The toggle on top of a hand press has links that could pinch fingers. It needs a guard on its left side. Positions are from the lever's pivot; distances to the left are from the middle plane.

- Cover the mechanism from 35 mm in front at pivot level to 244 mm behind, and from 20 mm above to 65 mm below.
- It is carried on two sleeves, 16 mm in diameter, that end 43 mm to the left, at 70 and 213 mm behind and 4 mm above. M5 screws go through them.
- A magnet sweeps past 47 mm to the left. A reed switch, 23 x 8 x 6 mm, is glued inside the guard and must sense it.
- The magnet's bracket, 28 to 64 mm to the left, swings forwards round the pivot at a radius of 54 mm and stops 6 mm below pivot level.
- The supporting plate's outer face is 28 mm to the left.
- The press arm, up to 32 mm to the left, has its top 76 mm below and ends 32 mm in front. The guard rocks with the carrier and dips by up to 13 mm.

400 a year.

Only 4 mm lies between the sleeves and the passing magnet, so the web is a thin sheet: 2 mm of 5052 aluminium, which also lets the magnet's field through to the reed switch. It is laser cut, folded and powder coated.

Flanges on all five edges turn inwards, stiffen the sheet and narrow the gap to the mechanism. On the top and the two front edges they are 16 mm deep and end 1 mm from the supporting plate. The bottom one is only 11 mm, so it ends 34 mm from the middle plane. When the guard dips, it passes the arm with 2 mm to spare. The front flange, which reaches further in, dips ahead of the arm's end.

The front edge slopes back from 61 mm in front, 34 mm below the pivot, to 16 mm in front at the top. A square corner there would stand in the way of the magnet's bracket.

Neighbouring flanges end short of the corners, so they fold freely and need no welding. Two 5.5 mm holes take the screws.

The part in FreeCAD (millimetres):

```python
"""Left cheek, about the lever's pivot: x to the rear, y up.

z runs to the right from the web's outer face, 45 mm left of the middle plane.
"""

from math import sqrt

import FreeCAD as App
import Part
from FreeCAD import Vector

CHEEK = [(-16, 38), (247, 38), (247, -70), (-61, -70), (-61, -34)]
CHEEK_T = 2
CHEEK_FLANGES = (16, 12, 11, 16, 16)
CHEEK_SCREWS = [(70, 4), (213, 4)]


def flange(a, b, t, length):
    """Folds a flange up on the left of a panel's edge a-b."""
    along = (b - a).normalize()
    outward = Vector(0, 0, 1).cross(along)
    lift, s = 2 * t, sqrt(0.5)

    def at(out, up):
        return a + outward * out + Vector(0, 0, up)

    profile = Part.Wire([
        Part.Arc(at(0, 0), at(lift * s, lift - lift * s), at(lift, lift)).toShape(),
        Part.LineSegment(at(lift, lift), at(lift, lift + length)).toShape(),
        Part.LineSegment(at(lift, lift + length), at(t, lift + length)).toShape(),
        Part.LineSegment(at(t, lift + length), at(t, lift)).toShape(),
        Part.Arc(at(t, lift), at(t * s, lift - t * s), at(0, t)).toShape(),
        Part.LineSegment(at(0, t), at(0, 0)).toShape(),
    ])
    return Part.Face(profile).extrude(b - a)


points = [Vector(u, v, 0) for u, v in CHEEK[::-1]]
outline = Part.Face(Part.makePolygon(points + points[:1]))
inset = outline.makeOffset2D(-2 * CHEEK_T, join=2)
web = inset.extrude(Vector(0, 0, CHEEK_T))
corners = [
    min((vertex.Point for vertex in inset.Vertexes), key=Vector(u, v, 0).distanceToPoint)
    for u, v in CHEEK
]

flanges = []
for a, b, width in zip(corners, corners[1:] + corners[:1], CHEEK_FLANGES):
    gap = (b - a).normalize() * 0.5
    flanges.append(flange(a + gap, b - gap, CHEEK_T, width - 2 * CHEEK_T))
cheek = web.multiFuse(flanges)

screws = [Part.makeCylinder(5.5 / 2, CHEEK_T, Vector(x, y, 0)) for x, y in CHEEK_SCREWS]
result = cheek.cut(screws)
Part.show(result)
```
